Please design the door that shuts a drone's battery bay. It is opened by finger at every battery change, and must stay shut in a knock with a 14 g cell behind it.

Datum: middle of the bay's mouth, x to the right, y into the bay, z up from the bay's floor.
- Mouth: 27 wide, 9.6 high; the bay's outer walls are at x ±14.4.
- Hinge: 1.5 mm steel pin, upright at (−17.7, 0.8), held in ears at z 0 and z 9.6.
- Catch on the right wall: from y 8.2 to 9.8, out to x 15.6.
- Stop on the left wall: from y 4.2 to 5.8, out to x −16.8. The door opens to 115° against it.
- Two foam pads, 9 × 7 and 4 thick, at x ±7.3. They press on the cell's end at y 5.5, squeezed by 1.2. The cell's leads pass between them and drop through a notch in the bay's floor, 17 wide and open at the mouth.

100,000 a year, for indoor and fair-weather use.

The latch has to flex at every battery change, so I make door, knuckle and latch as one ABS moulding. Its section is constant but for a 0.55° draft, and it is 9.2 mm high, which leaves 0.2 mm at each ear.

The plate is 1.7 mm thick and thickens to 2.6 at the hinge. On the right it turns into a cheek along the bay, with a barb that hooks 0.9 mm behind the catch. A tab for the fingernail lies beyond the barb. I estimate 5 N to free it. On a 14.8 mm lever that gives 6 × 5 × 14.8 / (9.2 × 1.7²) = 17 MPa at the cheek's root, well under ABS's yield. The force is still to be tested.

A heel beside the hinge meets the stop at 115°. The pin's bore is 1.62 mm, so the door swings freely. Two hollow seats, 2.9 mm deep, bring the pads up to the cell without a thick lump that would sink.

The model, in CadQuery:

```python
"""Battery door. Hinged on the left; its springy cheek hooks over the catch on the bay's right wall, and some 5 N on the tab free it. Here the middle of the bay's mouth is at x = 0, y = -27, and the bay's floor at z = -19.6"""

import math
import cadquery as cq

WALL = 0.9
BELLY = -10
BAY_W = 27
BAY_H = 9.6
BAY_MOUTH = -27
BAY_DRAFT = 0.55
BAY_FLOOR, BAY_SIDE = BELLY - BAY_H, BAY_W / 2 + WALL
HINGE = (-17.7, -26.2)
HINGE_D = 1.5
HINGE_PLAY = 0.12
DOOR_T, DOOR_ROOT, DOOR_KNUCKLE, DOOR_GAP, DOOR_SWING = 1.7, 2.6, 4.2, 0.2, 115
HEEL_L = 4.2
HEEL_W = 1.8
CATCH_Y = -17.2
CATCH_H = 1.2
BARB = 0.9
BARB_L = 2.6
NAIL_TAB = (1.2, 2)
PAD = (9, 7, 4)
PAD_X = 7.3
PAD_SEAT = 2.9


def from_hinge(radius, degrees):
    angle = math.radians(degrees)
    return HINGE[0] + radius * math.cos(angle), HINGE[1] + radius * math.sin(angle)


def nearest(point):
    return cq.selectors.NearestToPointSelector((*point, 0))


inner, outer = BAY_MOUTH - DOOR_GAP, BAY_MOUTH - DOOR_GAP - DOOR_T
cheek, hook = BAY_SIDE + CATCH_H + DOOR_GAP, CATCH_Y + DOOR_GAP
heel = DOOR_SWING + 90
tab_x, tab_y = cheek + NAIL_TAB[0], hook + BARB_L + NAIL_TAB[1]
root, corner = (HINGE[0], inner - DOOR_ROOT), (cheek + DOOR_T, outer)
outline = [
    from_hinge(HEEL_L, heel),
    root,
    corner,
    (cheek + DOOR_T, hook + BARB_L),
    (tab_x + DOOR_T - 0.5, tab_y - 0.7),
    (tab_x, tab_y),
    (cheek, hook + BARB_L),
    (cheek - DOOR_GAP - BARB, hook + 0.4),
    (cheek - DOOR_GAP - BARB, hook),
    (cheek, hook),
    (cheek, inner),
    (HINGE[0], inner),
]
profile = (
    cq.Sketch()
    .polygon(outline + outline[:1])
    .vertices(nearest(root) + nearest(corner))
    .fillet(DOOR_T)
    .reset()
    .vertices(nearest((cheek, inner)))
    .fillet(DOOR_T / 2)
    .reset()
    .push([(x, inner + PAD_SEAT / 2) for x in (-PAD_X, PAD_X)])
    .rect(PAD[0], PAD_SEAT)
    .reset()
    .push([HINGE])
    .circle(DOOR_KNUCKLE / 2)
    .reset()
    .push([from_hinge(HEEL_L / 2, heel)])
    .rect(HEEL_L, HEEL_W, angle=heel)
    .reset()
    .push([from_hinge(HEEL_L, heel)])
    .circle(HEEL_W / 2)
    .reset()
    .clean()
)
door = (
    cq.Workplane("XY", origin=(0, 0, BAY_FLOOR + DOOR_GAP))
    .placeSketch(profile)
    .extrude(BAY_H - 2 * DOOR_GAP, taper=BAY_DRAFT)
)

pocket_w, pocket_d = PAD[0] - 2 * (WALL + 0.1), PAD_SEAT - WALL - 0.1
pocket = (
    cq.Workplane("XY", origin=(0, inner + pocket_d / 2, BELLY))
    .placeSketch(cq.Sketch().rect(pocket_w, pocket_d).vertices().fillet(0.5))
    .extrude(-BAY_H, taper=BAY_DRAFT)
)
for x in (-PAD_X, PAD_X):
    door = door.cut(pocket.translate((x, 0, 0)))

pin = cq.Workplane("XY", origin=(*HINGE, BAY_FLOOR)).circle((HINGE_D + HINGE_PLAY) / 2).extrude(BAY_H)

result = door.cut(pin)
```
